- Stem of an antenna on the ear of a desktop robot; two per robot, 200 a year.
- Datum: the flat seat in the ear, with the stem's axis square to it. The seat is a round face 9.6 mm across, with room for 10.4 mm above it and a 4 mm hole, 5.5 mm deep, in its middle.
- At the other end sits a blue tip, 6.6 mm across and 11.5 mm long, with a 3.4 mm socket 6.5 mm deep. Its far end lies 47.5 mm from the seat.
- Load: 5 N sideways at the end of the tip, as when somebody grabs the robot by the head.
- It should look slender, and bend before it snaps.
- Used indoors.

A thin rod that people grab should give a little, so it is PETG, printed solid and lying on its side. Its layers then run along the stem, and a knock bends them instead of parting them.

The stem is 36 mm long and tapers from 5.4 to 4.4 mm. Where the flare ends, 6 mm up, 5 N gives 5 × 41.5 = 208 N mm, or 13 MPa. The 3 mm peg that carries the tip is worse off: 5 × 11.5 = 58 N mm on 2.65 mm³ is 22 MPa. Solid PETG should stand both.

At the seat, a peg of only 3.6 mm would see about 52 MPa if it took the bending alone. The stem therefore flares to a 10 mm foot that bears on the seat round the peg. Both pegs have 0.2 mm a side for glue.

The part in build123d (millimetres):

```python
"""Antenna."""

from build123d import *

FIT = 0.2  # the stem's radius is smaller by this at the tip; the room for glue is in the sockets
RUN = 0.3  # the stem's radius is larger by this where the flare ends; also the bevel on the tip's peg
LEAD_IN = 0.5
ANTENNA_FOOT_D, ANTENNA_D, ANTENNA_L = 10, 4.8, 36
ANTENNA_PEG, TIP_PEG = (3.6, 5), (3, 6)  # diameter, length

foot, stem, peg, top = ANTENNA_FOOT_D / 2, ANTENNA_D / 2, ANTENNA_PEG[0] / 2, TIP_PEG[0] / 2
with BuildPart() as antenna:
    with BuildSketch(Plane.XZ):
        with BuildLine():
            Polyline((foot, 1.2), (foot, 0), (peg, 0), (peg, LEAD_IN - ANTENNA_PEG[1]), (peg - LEAD_IN, -ANTENNA_PEG[1]), (0, -ANTENNA_PEG[1]), (0, ANTENNA_L + TIP_PEG[1]),
                     (top - RUN, ANTENNA_L + TIP_PEG[1]), (top, ANTENNA_L + TIP_PEG[1] - RUN), (top, ANTENNA_L), (stem - FIT, ANTENNA_L), (stem + RUN, foot + 1))
            Spline((stem + RUN, foot + 1), ((stem + foot) / 2, 3.2), (foot, 1.2), tangents=[(0, -1), (0, -1)])
        make_face()
    revolve()

result = antenna.part
```
